The hub holds a glass code disc on the rear end of a servo motor's shaft. Zero is the end of the shaft's stub, positive away from the motor.

The stub is 8 g5, with an M3 thread 8.5 deep in its end. It rises from a 12 mm shoulder at -9.3, on which lies a 0.3 mm shim that sets the disc's height. The disc is 33 mm outside, 12 in the bore and 1 thick, and its outer face belongs at +0.5. Its lines are only 0.046 mm apart, so it must be centred on the hub before bonding, and run true.

A circuit board with a 13 mm hole lies from +1.8 to +3.4. The fitter must be able to turn the hub, and hold it while tightening, with the board in place and live. A cable passes beyond +7. The encoder's base has a 13.4 mm hole round the hub. 6,000 a year, up to 5,000 rpm.

Running true decides how this part is made. It is turned from 6061-T6, with bore, end face and disc seat cut in one chucking.

The bore is 8 H6 and 9.5 mm deep, so the hub's end bears on the shim and its floor stays 0.5 mm clear of the stub. The shim alone then sets the disc's height. An M3 screw pulls it up through a 1.8 mm floor, its head sunk in a 6 mm recess.

The disc lies against an 18 mm flange, round a neck of 11.8 mm. The 0.2 mm of play lets it be shifted true under a microscope before the adhesive cures.

The neck passes the board's 13 mm hole and ends at +6, short of the cable. Its last 2.5 mm carry two flats, 10 mm apart, just beyond the board. A thin spanner there turns the hub to its phase and holds it against the screw's torque. The sleeve is 12 mm outside, which clears the base's hole.

The model, in OpenSCAD:

```openscad
// Encoder hub. The end of the shaft's stub lies at z = 14, and z grows toward the motor.

$fn = 96;

RING_EDGE = 0.3;
M3_HOLE_D = 3.4;
TAIL_D = 12;
STUB_D = 8;
STUB_Z = 23.3;
DISC_ID = 12;
DISC_T = 1;
DISC_Z = 13.5;
DISC_PLAY = 0.2;
SHIM_T = 0.3;
HUB_FLANGE_D = 18;
HUB_FLANGE_T = 1.5;
HUB_FLOOR_Z = 13.5;
HUB_SEAT_Z = 11.7;
HUB_END_Z = 8;
HUB_FLATS = 10;
HUB_FLATS_L = 2.5;
HUB_SINK_D = 6;
HUB_TOP_Z = STUB_Z - SHIM_T;
eps = 0.01;

// Outside of the hub from its closed end: the neck that the disc is centred round, the flange, the sleeve.
function encoder_hub_contour() =
    let (neck = (DISC_ID - DISC_PLAY) / 2, flange = HUB_FLANGE_D / 2, sleeve = TAIL_D / 2,
         seat = DISC_Z + DISC_T, edge = RING_EDGE)
    [
        [neck - edge, HUB_END_Z],
        [neck, HUB_END_Z + edge],
        [neck, seat],
        [flange, seat],
        [flange, seat + HUB_FLANGE_T],
        [sleeve, seat + HUB_FLANGE_T],
        [sleeve, HUB_TOP_Z]
    ];

module hub() {
    difference() {
        rotate_extrude()
            polygon(concat(
                [
                    [M3_HOLE_D / 2, HUB_SEAT_Z],
                    [HUB_SINK_D / 2, HUB_SEAT_Z],
                    [HUB_SINK_D / 2, HUB_END_Z]
                ],
                encoder_hub_contour(),
                [
                    [STUB_D / 2 + RING_EDGE, HUB_TOP_Z],
                    [STUB_D / 2, HUB_TOP_Z - RING_EDGE],
                    [STUB_D / 2, HUB_FLOOR_Z],
                    [M3_HOLE_D / 2, HUB_FLOOR_Z]
                ]
            ));

        // Two flats stand out behind the board: a spanner turns the hub to phase it, and holds it against its screw
        for (a = [90, 270])
            rotate([0, 0, a])
                translate([HUB_FLATS / 2, -DISC_ID / 2, HUB_END_Z - eps])
                    cube([DISC_ID, DISC_ID, HUB_FLATS_L + eps]);
    }
}

hub();
```
